- Function: in a flywheel's converter, join the outputs of two paralleled power modules and lead them through a current sensor to the motor cable. There is one for each of three phases.
- Datum: midway between the two output terminals, on their top face. All contacts lie in this plane.
- Terminals: M6, 33 mm to the left and right, pads 30.7 x 15.4 mm.
- Sensor: 132 mm below. Its window is 41 mm wide and reaches from 8 mm behind the plane to 18 mm in front. It is already mounted.
- Insulator: M10, 187 mm below. The cable's lug, with a 26 mm palm, is bolted on there too.
- A plate at minus potential ends 18 mm above the datum; keep at least 5.5 mm of air to it.
- Current: 120 A while charging, up to 900 A for seconds, at 600 Hz.
- Forced air, indoor cabinet.
- 900 a year.

All contacts lie in one plane, so the bar is a flat T, laser-cut from copper, deburred and tinned. It needs no bend.

- **Stem:** 38 x 6.35 mm, or 241 mm². It passes the sensor's 41 mm window with 1.5 mm on each side. At 900 A the plain stem carries 3.7 A/mm² and warms by only a little over 0.1 K a second, skin effect included, so a peak of seconds does no harm. Charging takes 0.5 A/mm².
- **Thickness:** at 600 Hz current runs mainly in the outer 2.7 mm. From both faces that covers most of 6.35 mm; a much thicker bar would gain little.
- **Head:** 90 x 36 mm, across both terminals. It is wider than the sensor's window, so the stem is threaded through first. The head ends 10 mm above the terminals and leaves 8 mm to the minus plate.
- **Holes:** two of 6.6 mm for the modules and one of 11 mm, where a single M10 bolt clamps lug and bar to the insulator.

CAD program (CadQuery, mm):

```python
"""Phase bar. The brief's datum is at x = 0, y = -28, z = 0; y points up and z to the front."""

import cadquery as cq

CLEAR = {3: 3.4, 4: 4.5, 5: 5.5, 6: 6.6, 8: 9, 10: 11, 12: 13.5, 16: 17.5}
IGBT_TERMINAL = 28
IGBT_PAIR = (-33, 33)
PHASE_BAR = 38
PHASE_T = 6.35
PHASE_POST_Y = -215


def slab(w, h, t, at, r):
    return (
        cq.Workplane("XY")
        .center(*at)
        .box(w, h, t, centered=(True, True, False))
        .edges("|Z")
        .fillet(r)
    )


top, end = 10 - IGBT_TERMINAL, PHASE_POST_Y - 16

bar = slab(90, 36, PHASE_T, (0, top - 18), r=4).union(
    slab(PHASE_BAR, top - end, PHASE_T, (0, (top + end) / 2), r=4)
)
bar = (
    bar.faces(">Z")
    .workplane(origin=(0, 0, 0))
    .pushPoints([(x, -IGBT_TERMINAL) for x in IGBT_PAIR])
    .hole(CLEAR[6])
)
bar = (
    bar.faces(">Z")
    .workplane(origin=(0, 0, 0))
    .pushPoints([(0, PHASE_POST_Y)])
    .hole(CLEAR[10])
)

result = bar
```
